We need a seal between a robot joint's housing and its plastic cap, to IP54, from 0 to 50 °C.

The housing is a Ø150 barrel with a 4.5 mm wall, cut off by a plane tilted 17° from square. Its rim is therefore an ellipse. The cap's edge follows the same plane. Seen along the barrel's axis, that edge covers radii 72.6 to 75.8 mm. Six screws draw the cap down on fixed standoffs, which leave 1.3 mm between the two faces, measured square to the rim.

The cap is thin plastic and must not be bowed by the seal. It comes off for service, and the seal should come away with it. Each robot has two of these joints: 4,000 seals a year.

The standoffs fix the gap at 1.3 mm, so the seal must be soft enough to fill it without loading the cap. I take closed-cell foam 2 mm thick. It is squeezed by 0.7 mm, or 35%, which also takes up unevenness in the cast rim.

It is a flat ring, die cut from sheet with an adhesive back, so it stays on the cap when that is lifted.

A circle would miss the tilted rim. The long axis is the barrel's size divided by cos 17°: the outside is 157.3 x 150.4 mm and the inside 150.6 x 144 mm. Across the short axis the foam covers radii 72 to 75.2. Cap and housing overlap from 72.6 to 75, so the whole 2.4 mm of shared land is sealed, with a little foam over on each side for placing by hand.

CAD program (CadQuery, mm):

```python
"""Large cap gasket, uncompressed and lying flat: z = 0 on the housing's rim, z square to the rim, x along the long axis.

The z in Size runs along the barrel instead, 17 degrees off.
"""

import math
import cadquery as cq


class Size:
    """One joint size. z runs from the output face to the cap, and the side port looks along +x."""

    def __init__(self, r, slant):
        self.r = r  # barrel
        self.slant = slant


LARGE = Size(r=75, slant=17)
GASKET = 2


def polar(r, angle):
    return r * math.cos(math.radians(angle)), r * math.sin(math.radians(angle))


def rim_axes(r, slant):
    return r / polar(1, slant)[0], r


def gasket_axes(s):
    return rim_axes(s.r + 0.2, s.slant), rim_axes(s.r - 3, s.slant)


s = LARGE

outer, inner = gasket_axes(s)
gasket = cq.Workplane("XY").ellipse(*outer).ellipse(*inner).extrude(GASKET)

result = gasket
```
